- Running wheel of a 16 t rail cart, guided by its own flange.
- Rail: 24 kg/m, head 51 mm wide, 1,000 mm between the heads. The wheel's middle runs 525 mm from the track's middle.
- Shaft: a seat of 90.08 mm with a 25 x 14 key, 100 mm long and sunk 9 mm. A collar and a sleeve hold the hub, each 60 mm from the wheel's middle.
- Room: 225 mm radius, and 65 mm to either side of the middle.
- Parking brake, on two of a cart's four wheels: a shoe stands 6 mm off the tread, from 18 mm inside the wheel's middle to 38 mm outside it, and presses on the tread with 8 kN.
- Load: 71 kN at up to 20.4 m/min; drive torque up to 2,450 N m.
- The axle stands 175 mm above the rail head.
- 160 a year. The shop's lathe takes 300 mm at most.

An axle 175 mm above the rail makes the tread 350 mm, and a 25 mm flange brings the wheel to 400 mm. That is too large for the lathe, so it is sand cast in 42CrMo4 and milled on a fixture. Six 8 mm holes in the disc take the fixture's screws.

On a 51 mm head the load gives 71,000 / (350 x 51) = 4.0 N/mm². The wheel is hardened to 36 HRC against wear, and bore and tread are ground after that.

The rim is 110 mm wide: 25 mm of flange and 85 mm of tread. The flange's guiding face runs 5 mm clear of the rail. Pockets on both sides leave a 56 mm disc between hub and rim, with 6° of draft for the pattern.

The hub is 156 mm across and 120 mm long. Its 90 mm bore is pressed on with 0.08 mm of interference, and the key backs it up.

The model, in CadQuery:

```python
"""Wheel. z runs along the axle, away from the track's middle; z = 0 is the wheel's middle."""

import math
import cadquery as cq

TREAD_D, FLANGE_D, RIM_W, FLANGE_W = 350, 400, 110, 25
HUB_D, HUB_W, RIM_BORE, DISC_T, POCKET_DRAFT = 156, 120, 264, 56, 6
ROOT_R, TIP_R, TREAD_CHAMFER, WEB_HOLES = 5, 8, 3, 6
SEAT_D = 90
WHEEL_KEY, WHEEL_KEYWAY = (25, 14, 100), (9, 5.4)  # DIN 6885 A; depth in shaft and hub
FIXTURE_HOLE = 8
SIDES = (-1, 1)


def wheel_pocket(side):
    """The cast hollow between hub and rim on one side."""
    lean = math.tan(math.radians(POCKET_DRAFT))
    deep, top, face = (HUB_W - DISC_T) / 2, HUB_W / 2, RIM_W / 2
    return (
        cq.Workplane("XZ")
        .polyline([
            (HUB_D / 2 - 10 * lean, side * (top + 10)),
            (HUB_D / 2 + deep * lean, side * DISC_T / 2),
            (RIM_BORE / 2 - (face - DISC_T / 2) * lean, side * DISC_T / 2),
            (RIM_BORE / 2 + (top + 10 - face) * lean, side * (top + 10)),
        ])
        .close()
        .revolve(360, (0, 0, 0), (0, 1, 0))
        .faces("<Z" if side > 0 else ">Z")
        .edges()
        .fillet(10)
    )


r, top, face, middle, flank = SEAT_D / 2, HUB_W / 2, RIM_W / 2, (HUB_D + RIM_BORE) / 4, FLANGE_W - RIM_W / 2

wheel = (
    cq.Workplane("XZ")
    .moveTo(r, 1 - top)
    .lineTo(r + 1, -top)
    .lineTo(middle, -top)
    .lineTo(middle, -face)
    .lineTo(FLANGE_D / 2 - TIP_R, -face)
    .tangentArcPoint((TIP_R, TIP_R))
    .lineTo(FLANGE_D / 2, flank - TIP_R)
    .tangentArcPoint((-TIP_R, TIP_R))
    .lineTo(TREAD_D / 2 + ROOT_R, flank)
    .tangentArcPoint((-ROOT_R, ROOT_R))
    .lineTo(TREAD_D / 2, face - TREAD_CHAMFER)
    .lineTo(TREAD_D / 2 - TREAD_CHAMFER, face)
    .lineTo(middle, face)
    .lineTo(middle, top)
    .lineTo(r + 1, top)
    .lineTo(r, top - 1)
    .close()
    .revolve(360, (0, 0, 0), (0, 1, 0))
)

for side in SIDES:
    wheel = wheel.cut(wheel_pocket(side))

fixture_holes = (
    cq.Workplane("XY")
    .polarArray(middle, 30, 360, WEB_HOLES)
    .circle(FIXTURE_HOLE / 2)
    .extrude(top, both=True)
)
keyway = cq.Workplane("XY").box(r + WHEEL_KEYWAY[1], WHEEL_KEY[0], HUB_W, centered=(False, True, True))

result = wheel.cut(fixture_holes).cut(keyway)
```
